Design the holder for the two bearings on which a small robot's turret turns. It hangs under a 6 mm deck; heights below count from the deck's underside.

- Two 6005 bearings (25 × 47 × 12 mm): the upper from 8 below to 4 above, the lower from 30 to 18 below. A 10 mm spacer parts their outer rings.
- The deck has a 56 mm bore, 4 mm deep, that ends at a lip with a 42 mm hole. Round it are four countersunk holes for M4 screws, evenly spaced on a 65 mm circle.
- A 38 mm locknut turns on the shaft directly under the lower bearing.
- A motor's corner comes as close as 45 mm to the axis.

The worst load is a hit on the turret's end stop: 2.5 kN sideways on the shaft, 26.5 mm above the datum. The bearings must stay square to the deck. The room is dry, and we build 1,500 a year.

The stop hit sets the load. With bearing centres 22 mm apart, the upper one takes 2.5 × 50.5 / 22 = 5.7 kN and the lower one 3.2 kN the other way.

I turn the housing from 6061 tube. The body is 56 mm across, which leaves a 4.5 mm wall round the bearings. At the flange the lower bearing's load bends it with 3.2 kN × 18 mm = 58 N m, or about 7 MPa.

Both bearings go in from above onto a lip with a 42 mm bore, which also clears the locknut. A spigot centres the housing in the deck. It ends 0.3 mm short of the deck's lip. The upper bearing must stop short of it too: from a seat 30 mm under the flange face, the bearings and spacer would reach 34 mm up, just to that lip, and a stack a few hundredths too tall would hold the flange off the deck. So the seat lies 30.1 mm under the flange face, and both bearings, with the turret, sit 0.1 mm lower than listed. I hold this depth to ±0.03 mm, and ask the designers of the spacer and the deck for the same on the spacer's length and the depth of the deck's bore. A 6005 is never wider than its nominal 12 mm, so at least 0.1 − 3 × 0.03 = 0.01 mm stays free, and only the flange seats.

The flange is 74 mm across and 6 mm thick, inside the motor's corner, and has four M4 threads for screws from above. Bearing seat, spigot and flange face are cut in one chucking, which keeps the bearings square to the deck.

The part in CadQuery (millimetres):

```python
"""J1 housing, for the turret's axis. Heights count from the robot's underside; the deck's underside is at 63."""

import cadquery as cq

BEARINGS = {6005: (25, 47, 12)}
SNUG = 0.01
PLAY = 0.03
RELIEF = 0.3  # a spigot or dowel ends so far short of the face beyond it, so that only the flange seats
DECK_Z = 69
DECK_T = 6
J1_BEARING_Z, J1_HOUSING_D, J1_FLANGE_D, J1_SCREW_R = (33, 55), 56, 74, 32.5
J1_RING_GAP = 0.1  # the seat is so much deeper, to keep the upper outer ring off the deck's lip: 30.1 +-0.03 under the flange face


def spin(points):
    """Revolves a half section of (diameter, height) points about z."""
    section = cq.Workplane("XZ").polyline([(d / 2, z) for d, z in points]).close()
    return section.revolve(360, (0, 0, 0), (0, 1, 0))


def make_j1_housing():
    """Both J1 bearings go in from above, onto a lip."""
    (_, outer, width), seat = BEARINGS[6005], DECK_Z - DECK_T
    low, top = J1_BEARING_Z[0] - 3, J1_BEARING_Z[1] + width - RELIEF
    lip = J1_BEARING_Z[0] - J1_RING_GAP
    spigot, pocket, lead = J1_HOUSING_D - PLAY, outer - SNUG, 0.5

    body = spin([
        # outside, upwards
        (J1_HOUSING_D - 2 * lead, low),
        (J1_HOUSING_D, low + lead),
        (J1_HOUSING_D, seat - 6),
        (J1_FLANGE_D - 2 * lead, seat - 6),
        (J1_FLANGE_D, seat - 6 + lead),
        (J1_FLANGE_D, seat - lead),
        (J1_FLANGE_D - 2 * lead, seat),
        (spigot, seat),
        (spigot, top - lead),
        (spigot - 2 * lead, top),
        # bore, downwards
        (pocket + 2 * lead, top),
        (pocket, top - lead),
        (pocket, lip),
        (42, lip),
        (42, low + lead),
        (42 + 2 * lead, low),
    ])

    # M4 screw holes through the flange
    screws = (
        cq.Workplane("XY", origin=(0, 0, seat))
        .polarArray(J1_SCREW_R, 20, 360, 4)
        .circle(4 / 2)
        .extrude(-6)
    )
    return body.cut(screws)


result = make_j1_housing()
```
